- Rear wall of a recess in a machine's front panel; it carries the operator's controls. 60 a year.
- Datum: middle of the recess, seen from the front, x right, y up.
- It closes the rear edge of a 1.5 mm steel wall, 256 × 306 mm inside, with 25 mm inside corners.
- Touch panel at (−7, 49): body 191 × 137, flange 216 × 156, M4 threads at 204 × 130.
- Isolator switch at (26, −104): body 45 across, M4 threads at 48 × 48.
- Access opening at (−63, −90), at least 50 × 70, under a removable cover with M4 screws 92 mm apart vertically.
- Sockets: M12 at (99, −87), M20 at (99, −125).
- Both devices are screwed on from behind with M4 × 6.
- Load: a 100 N push on the screen. Dry shop, in the operator's view.

Every opening is a flat outline, so this is one laser-cut blank of DC01, which welds to the steel wall and takes paint. At 60 a year it needs no punch.

The plate is 2 mm thick. An M4 × 6 screw from behind then still has 4 mm of thread in the touch panel or switch.

The outline is 268 × 318 mm with 31 mm corners. It stands 4.5 mm outside the wall all round, which gives a ledge for the weld behind the panel, out of sight.

The touch panel's opening is 192 × 138, half a millimetre clear on each side, and the switch gets a 46 mm hole. The access opening is 52 × 72. Above and below it are 5.4 mm holes, reamed for clinch nuts, because 2 mm of sheet is too thin for a good M4 thread. The sockets pass through 12.5 and 20.5 mm holes.

CAD program (CadQuery, mm):

```python
"""Panel recess back."""

import cadquery as cq

CLEAR = {2.5: 2.9, 3: 3.4, 4: 4.5, 5: 5.5, 6: 6.6, 8: 9, 10: 11, 12: 13.5}
CLINCH_HOLE = 5.4
PLATE = 2
WIDE, HIGH, CORNER = 256, 306, 25
TOUCH_AT, TOUCH, TOUCH_SCREWS = (-7, 49), (216, 156), (204, 130)  # places in a recess count from its middle
ISOLATOR_AT, ISOLATOR_SCREWS = (26, -104), (48, 48)
PORT_COVER_AT, PORT_COVER, PORT_COVER_SCREWS = (-63, -90), (76, 108), 92
PORTS = {"Guard socket": ((99, -87), 12), "USB socket": ((99, -125), 20)}


def corners(dx, dy, centre=(0, 0)):
    return shifted([(sx * dx / 2, sy * dy / 2) for sx in (1, -1) for sy in (1, -1)], centre)


def pair(dx, dy, centre=(0, 0)):
    return shifted([(dx / 2, dy / 2), (-dx / 2, -dy / 2)], centre)


def shifted(spots, by):
    return [(u + by[0], v + by[1]) for u, v in spots]


def rounded_plate(wide, high, corner, centre=(0, 0)):
    return (
        cq.Workplane("XY")
        .center(*centre)
        .rect(wide, high)
        .extrude(PLATE)
        .edges("|Z")
        .fillet(corner)
    )


# Its seen face is on top.
back = (
    rounded_plate(WIDE + 12, HIGH + 12, CORNER + 6)
    .cut(rounded_plate(TOUCH[0] - 24, TOUCH[1] - 18, 2, TOUCH_AT))
    .cut(rounded_plate(PORT_COVER[0] - 24, PORT_COVER[1] - 36, 4, PORT_COVER_AT))
)

for d, spots in (
    (CLEAR[4], corners(*TOUCH_SCREWS, TOUCH_AT)),
    (46, [ISOLATOR_AT]),
    (CLEAR[4], corners(*ISOLATOR_SCREWS, ISOLATOR_AT)),
    (CLINCH_HOLE, pair(0, PORT_COVER_SCREWS, PORT_COVER_AT)),
    *[(d + 0.5, [at]) for at, d in PORTS.values()],
):
    back = back.cut(cq.Workplane("XY").pushPoints(spots).circle(d / 2).extrude(PLATE))

result = back
```
